A mower's vision computer gives off 8 W in a closed plastic head. This part carries the heat out through the head's rear opening and holds the computer.

Datum: x forward from the head's rear edge, y from the centre, z up from the deck it stands on (mm).

- Opening: half width 83 at z -6, 80.5 at z 49, 66.5 at its top, z 96.5.
- Computer board: rear face at x 14, four 2.9 screws at 56 × 44 round z 50. Its processor, 28 × 22, faces rearward at x 8.
- Deck: two 4.2 screws from above at x 15, y ±66.
- Behind the opening a roof ends at z 47. Its twelve ribs, pitch 11.5, end at x -10; what shows should continue them.
- Processor at most 105 °C in 40 °C air, with no fan.
- Rain, sun and fingers.
- Yearly need: 40,000.

Plate, fins, bosses and foot in one piece call for die casting, in aluminium A380. An extrusion could give the fins but not the bosses and foot.

A 3 mm plate fills the opening with about 0.5 mm of play at its upper edges. A 30 × 24 mm pad rises 1.5 mm, and four bosses hold the board so that the processor stands 0.5 mm off it. Thermal putty of 3 W/mK, put on the pad before the board is screwed down, fills the gap and costs 2 K. A pad cast to touch the processor would leave no room for a filler, and 0.1 mm of air between the two would add over 40 K. The foot takes the deck screws through drilled holes.

Twelve fins stand at 11.5 mm pitch, in line with the roof's ribs. They are 4 mm thick at the root, 60 mm deep, and taper by 1.2 degrees a side, to 1.5 mm, so that the die opens along them. The roof climbs to the rear by 5.8 degrees and its ribs are 3 mm high, so the fins' undersides climb too, and pass 2 mm over the ribs.

Fins only 8 mm deep would be too small: with the plate they would expose about 0.015 m² above the roof. At 10 W/m²K the rise would be 8 / (10 × 0.015) = 53 K, so about 93 °C in 40 °C air and shade, 23 K over the 70 °C or so at which a touch of metal burns. Sun at 800 W/m² on the 0.007 m² that faces it, half of it absorbed, would add 3 W: 11 / (10 × 0.015) = 73 K, so about 113 °C, and the processor would pass its limit by at least 8 K.

At 60 mm, plate and fins expose about 0.064 m². Deep fins face each other and radiate less, so only 8 W/m²K is counted: 8 / (8 × 0.064) = 16 K, so about 56 °C in shade. Sun falls on the fins' tops too, on 0.015 m² in all, and adds 6 W: 14 / (8 × 0.064) = 27 K, so about 67 °C at the fins and 69 °C at the processor. That leaves only 3 K to a burn, and is an estimate to be tested on a hot, still day. Paint protects the casting and helps it radiate.

The model, in FreeCAD:

```python
"""Heat sink, in the mower's coordinates: the brief's datum lies at x 595, y 0, z 234."""

import math
import FreeCAD as App
import Part
from FreeCAD import Vector

CLEAR = {2.9: 3.4, 3.5: 4.0, 4.2: 4.8, 4.8: 5.4, 3: 3.4, 4: 4.5, 5: 5.5, 6: 6.6}
NOSE_DECK_Z = 234
SINK_SCREWS = [(610, 66), (610, -66)]
RIBS, RIB_PITCH = 12, 11.5
HEAD_BACK = 595
VISION_Z, VISION_HOLES = 284, (56, 44)
UP = Vector(0, 0, 1)
AHEAD = Vector(1, 0, 0)
BACK = Vector(-1, 0, 0)


def tan(degrees):
    return math.tan(math.radians(degrees))


def corners(width, depth, x=0, y=0):
    return [(x + sx * width / 2, y + sy * depth / 2) for sx, sy in ((-1, -1), (1, -1), (1, 1), (-1, 1))]


def span(x0, x1, y0, y1):
    return [(x0, y0), (x1, y0), (x1, y1), (x0, y1)]


def prism(points, way):
    """A polygon drawn straight along a vector."""
    return Part.Face(Part.makePolygon(points + points[:1])).extrude(way)


def profile(points, half_width):
    """A side view, given in x and z, drawn across the middle to both sides."""
    return prism([Vector(x, -half_width, z) for x, z in points], Vector(0, 2 * half_width, 0))


def outline(points, x, grow=0, radius=0):
    """A rectangle in y and z at x, grown outward, with round corners."""
    pts = [Vector(x, y, z) for y, z in points]
    r = radius + grow if radius else 0
    bends = []
    for before, here, after in zip(pts[-1:] + pts[:-1], pts, pts[1:] + pts[:1]):
        a, b = (here - before).normalize(), (after - here).normalize()
        corner = here + (a - b) * grow
        bends.append((corner - a * r, corner + (b - a) * (r * (1 - math.sqrt(0.5))), corner + b * r))
    edges = []
    for bend, following in zip(bends, bends[1:] + bends[:1]):
        if radius:
            edges.append(Part.Arc(*bend).toShape())
        edges.append(Part.LineSegment(bend[2], following[0]).toShape())
    return Part.Wire(edges)


def slab(points, x0, x1, draft, radius=0):
    """A rectangle drawn from x0 to x1, narrowing by the draft."""
    far = -tan(draft) * abs(x1 - x0)
    return Part.makeLoft([outline(points, x0, 0, radius), outline(points, x1, far, radius)], True, True)


def pin(at, d, length, way=UP, draft=0.0):
    """A boss or hole from a point, narrowing by the draft."""
    if draft:
        return Part.makeCone(d / 2, d / 2 - length * tan(draft), length, Vector(*at), way)
    return Part.makeCylinder(d / 2, length, Vector(*at), way)


def heat_sink_casting():
    face = HEAD_BACK + 3

    def fin(y, top):
        return slab(span(y - 2, y + 2, 285, top), face + 0.5, face - 61, 1.2)

    # Seen from the side, a fin has a chamfered top, a foot at the end of a roof rib, and an underside that passes 2 over the rib;
    # a short one stands at each end of the row
    blade = profile([(face + 1, 284), (face - 12, 284), (face - 12, 287), (face - 60, 292), (face - 60, 319), (face - 51, 328), (face + 1, 328)], 80)
    stub = profile([(face + 1, 284), (face - 5, 284), (face - 5, 297), (face + 1, 303)], 80)

    plate = [(-80, NOSE_DECK_Z), (80, NOSE_DECK_Z), (80, 283), (66, 330), (-66, 330), (-80, 283)]
    sink = prism([Vector(face, y, z) for y, z in plate], Vector(3, 0, 0))
    parts = [fin((k - 5.5) * RIB_PITCH, 327).common(blade) for k in range(RIBS)]
    parts += [fin(y, 303).common(stub) for y in (71.5, -71.5)]
    parts.append(profile([(face + 2, NOSE_DECK_Z), (face + 19, NOSE_DECK_Z + 0.3), (face + 19, NOSE_DECK_Z + 3), (face + 2, NOSE_DECK_Z + 3.5)], 74))
    parts += [pin((face + 2, y, z), 6.6, 9, AHEAD, 2) for y, z in corners(*VISION_HOLES, 0, VISION_Z)]
    parts.append(slab(corners(30, 24, 0, VISION_Z), face + 2, face + 4.5, 5, 2))  # 0.5 short of the processor, for thermal putty
    sink = sink.multiFuse(parts).removeSplitter()
    return sink.cut([pin((face + 11, y, z), 2.7, 8.5, BACK, 1.5) for y, z in corners(*VISION_HOLES, 0, VISION_Z)])


sink = heat_sink_casting()
sink = sink.cut([pin((x, y, NOSE_DECK_Z), CLEAR[4.2], 5) for x, y in SINK_SCREWS])

result = sink.removeSplitter()
Part.show(result)
```
